Design the lever that carries a drone's landing leg and swings it 70° outward, 600 a year.

Origin: its 5 mm hinge shaft, x outward, z up. It works in a housing slot 16.2 mm wide, which runs from x = -26.5 to 26 with 5.2 mm corners, under a roof at z = 30.3. The housing is open below and ends at z = -8, but beyond x = 19 already at z = 13, to let the leg rise. Down, the leg leans 22° outward. The leg tube, 22 mm outside and 20 inside, starts 28 mm along the leg, with 3.2 mm holes in the swing plane 8 mm from its end.

A nut 8.6 mm wide slides along a 5 mm screw at z = 22. Its two 4.7 mm side pins span 15.8 mm and are flat underneath, at z = 20.03. From x = 19.4 to 15.4 the leg must stay locked; from there to x = -15.4 it rises.

A fixed 4 mm dowel at x = -13.5, z = 3.6 must stop both ends of the swing. A landing lifts the skid with 98 N, 140 mm out, while the nut stands at 19.4. Greased, outdoors.

The nut has to do two things, so the head has two surfaces. A slot 5 mm wide, 35° from upright with the leg down, takes the pins and gives 2 x 35 = 70° of swing. Beside it a flat jaw at z = 20 reaches out to x = 21.5. The pins run onto it over the last 4 mm, and the leg cannot push them back.

A landing loads the jaw with 98 x 140 / 19.4 = 707 N. The head is split by an 8.8 mm gap for nut and screw, which leaves two prongs 3.6 mm thick. The pins' flats press on them with about 40 MPa. That and the thin prongs call for aluminium 7075, milled.

The neck is 12 x 16 mm and sees 98 x 137 / 384 mm³ = 35 MPa at its top. Below it, a 19.9 mm tang enters the tube by 26 mm, with M3 threads at the tube's holes and its end bored out to save mass. A heel and the prong's back meet the dowel.

The prongs' tips are bevelled by 2 mm at the back, in the milled outline. With square tips they would touch the housing with the leg up: they would reach x = -22.4, where the slot's rounded corners leave 15.98 mm for their 16 mm. Bevelled, they end at x = -21.2, where the slot still has its full 16.2 mm.

CAD program (build123d, mm):

```python
"""Leg lever. About the leg's shaft, with the leg along -z."""

import math
from build123d import *

UP, DOWN = (Align.CENTER, Align.CENTER, Align.MIN), (Align.CENTER, Align.CENTER, Align.MAX)
PITCH = {2: 0.4, 2.5: 0.45, 3: 0.5, 4: 0.7, 5: 0.8}
EDGE = 0.3
THIN_WALL = 1
SPLAY, RAISE = 22, 70
CRANK = RAISE / 2
SCREW_H = 22
LEG_SHAFT_D = 5
STOP_D = 4
STOP_ARM = 14
LEVER_W, LEVER_NECK, LEVER_CORNER, PRONG_SIDE, PRONG_R, PRONG_GAP, PRONG_FLOOR = 16, 12, 3.5, 7, 29, 8.8, 5
PRONG_BEVEL = 2  # keeps the tips out of the housing's rounded corners with the leg up
JAW_END, JAW_T, JAW_ROOM, LEVER_HEEL = 21.5, 5, (10, -6), (-16, 4)
FLANGE_Z, TANG_L, TANG_BOLT, TANG_THREAD, TANG_BORE = (-24, -28), 26, 8, 8, (12, 14)
NUT_PIN_D = 5
NUT_FLAT = 2
KNEE_X = SCREW_H * math.tan(math.radians(CRANK))
LEG_D = 22
TANG_D = LEG_D - 2 * THIN_WALL - 0.1


def polar(radius, angle):
    return radius * math.cos(math.radians(angle)), radius * math.sin(math.radians(angle))


def facing(x, y, z, way):
    """A place whose z axis points along way."""
    return Location(Plane((x, y, z), z_dir=way))


def lead_in(d):
    """Breaks the mouth of a bore that runs down from the current places."""
    Cone(d / 2, d / 2 + EDGE, EDGE, align=DOWN, mode=Mode.SUBTRACT)


def in_fork(along, across=0):
    """A place on the lever's fork with the leg down; across runs inward from the slot's middle line."""
    return tuple(a + b for a, b in zip(polar(along, 90 - CRANK), polar(across, 180 - CRANK)))


STOP_AT = polar(STOP_ARM, 90 - CRANK + RAISE + math.degrees(math.asin((PRONG_SIDE + STOP_D / 2) / STOP_ARM)))
JAW_Z, SLOT_R = SCREW_H - NUT_FLAT, SCREW_H - EDGE


def lever_side():
    """Before the slot is cut. The heel lies on the stop pin with the leg down, and the prong's back with the leg up."""
    heel = STOP_AT[1] - STOP_D / 2
    crotch = in_fork((heel - in_fork(0, PRONG_SIDE)[1]) / in_fork(1)[1], PRONG_SIDE)
    head = [(0, -LEVER_NECK + 3), (JAW_END, JAW_Z - JAW_T), (JAW_END, JAW_Z), in_fork(PRONG_R, NUT_PIN_D / 2), in_fork(PRONG_R, PRONG_SIDE - PRONG_BEVEL), in_fork(PRONG_R - PRONG_BEVEL, PRONG_SIDE), crotch, (LEVER_HEEL[0], heel), (LEVER_HEEL[0], heel - LEVER_HEEL[1])]
    with BuildSketch() as side:
        Rectangle(LEVER_NECK, -FLANGE_Z[0], align=(Align.CENTER, Align.MAX))
        with Locations((0, FLANGE_Z[0])):
            Rectangle(LEG_D, FLANGE_Z[0] - FLANGE_Z[1], align=(Align.CENTER, Align.MAX))
        with Locations(Rot(0, 0, -SPLAY)):
            Polygon(*head, align=None)
        fillet([v for v in side.vertices() if abs(v.X) < LEVER_NECK / 2 + 1], LEVER_CORNER)
    return side.sketch


with BuildPart() as lever:
    with BuildSketch(Plane.XZ):
        add(lever_side())
        with Locations(Rot(0, 0, 90 - CRANK - SPLAY) * Pos(SLOT_R - NUT_PIN_D / 2, 0)):
            SlotOverall(PRONG_R, NUT_PIN_D, align=(Align.MIN, Align.CENTER), mode=Mode.SUBTRACT)
        with Locations(Rot(0, 0, -SPLAY) * Pos(KNEE_X, JAW_Z)):
            Rectangle(10, 10, align=Align.MIN, mode=Mode.SUBTRACT)  # the jaw's top lies along the screw with the leg down
        Circle(LEG_SHAFT_D / 2, mode=Mode.SUBTRACT)
    extrude(amount=LEVER_W / 2, both=True)
    with Locations(facing(0, LEVER_W / 2, 0, (0, 1, 0))):
        lead_in(LEG_SHAFT_D)
    with BuildSketch(Plane.XY.offset(FLANGE_Z[1])):
        Circle(TANG_D / 2)
        Rectangle(LEG_D, LEVER_W, mode=Mode.INTERSECT)
    extrude(amount=-TANG_L)
    with Locations((0, 0, FLANGE_Z[1] - TANG_L)):
        Cylinder(TANG_BORE[0] / 2, TANG_BORE[1], align=UP, mode=Mode.SUBTRACT)
    with Locations((0, 0, PRONG_FLOOR)):
        Box(80, PRONG_GAP, 40, align=UP, mode=Mode.SUBTRACT)
    with BuildSketch(Plane.XY.offset(JAW_ROOM[1])):
        with Locations((JAW_ROOM[0], 0)):
            RectangleRounded(30, PRONG_GAP, LEVER_CORNER, align=(Align.MIN, Align.CENTER))  # the screw passes here with the leg up
    extrude(amount=20, mode=Mode.SUBTRACT)
    with Locations(*[facing(way * TANG_D / 2, 0, FLANGE_Z[1] - TANG_BOLT, (way, 0, 0)) for way in (1, -1)]):
        Cylinder(1.5, TANG_THREAD, align=DOWN, mode=Mode.SUBTRACT)
        Cylinder((3 - PITCH[3]) / 2, TANG_D, align=DOWN, mode=Mode.SUBTRACT)

result = lever.part
```
